This plate tops a robot's welded body frame and carries both arm drives and the neck. Measure x from the robot's middle and y backward from its wheel axle, in mm. Four 20 mm square posts end under it at x ±120, y 10 and 130, and are welded to it. Each arm drive stands on top, held by M5 screws from below at x 93 and 111, y 38 and 100, mirrored on the other side; a pulled hand tips it with 18 N m about its inner edge, x 83. Four M5 neck posts stand at x 27 and -67, y 61 and 149, under about 80 N of head and body shell. Motor leads come down near y 28. The head's leads rise at x 0, y 105, where a key must also reach the set screws of pulleys at x 0 and -65. Indoor use, 150 a year.

Everything on this plate bolts to one level, so a flat sheet does the job: 4 mm mild steel, laser cut, welded to the posts and powder coated with the frame.

It measures 276 x 168 mm. That leaves 8 mm outside the posts at the front and sides for a weld, and 20 mm behind them, because the rear neck posts stand at y 149.

Twelve holes of 5.5 mm take the M5 screws. The 18 N m about an arm drive's inner edge puts about 290 N on each outer screw, which is little for M5.

Two openings pass the leads. The front one is 150 x 44 mm, for the motors. The rear one is 96 x 48 mm, set 12 mm toward the pulley at x -65, so it serves the head's leads and a key for the set screws. Between the two a web of 31 mm remains, and the front neck posts stand on it.

The part in CadQuery (millimetres):

```python
"""Shoulder plate."""

import cadquery as cq

SIDES = (1, -1)  # the robot faces -y: its left is +x
CLEAR = {3: 3.4, 4: 4.5, 5: 5.5, 6: 6.6, 8: 9}  # clearance holes


def grid(w, h, x=0, y=0):
    """The four corners of a w x h pattern about (x, y)."""
    return [(x + a * w / 2, y + b * h / 2) for a in SIDES for b in SIDES]


def paired(*spots):
    """Each place, and its mirror image on the right side."""
    return [(s * x, y) for s in SIDES for x, y in spots]


NECK_Y = 105
TOP_T = 4
TOP_PLATE = (276, 168, 10)
TOP_Y = 76
CHEEK_BOLTS = grid(18, 62, 102, 69)
NECK_POSTS = grid(94, 88, -20)


def rounded(w, h, r, at=(0, 0)):
    return cq.Workplane("XY").center(*at).rect(w, h).extrude(TOP_T).edges("|Z").fillet(r)


plate = (
    rounded(*TOP_PLATE, (0, TOP_Y))
    .cut(rounded(150, 44, 12, (0, 28)))  # motor leads
    .cut(rounded(96, 48, 20, (-12, NECK_Y)))  # head leads, pulley set screws
    .faces(">Z")
    .workplane(origin=(0, 0, 0))
    .pushPoints([*paired(*CHEEK_BOLTS), *[(x, NECK_Y + y) for x, y in NECK_POSTS]])
    .hole(CLEAR[5])
)

result = plate
```
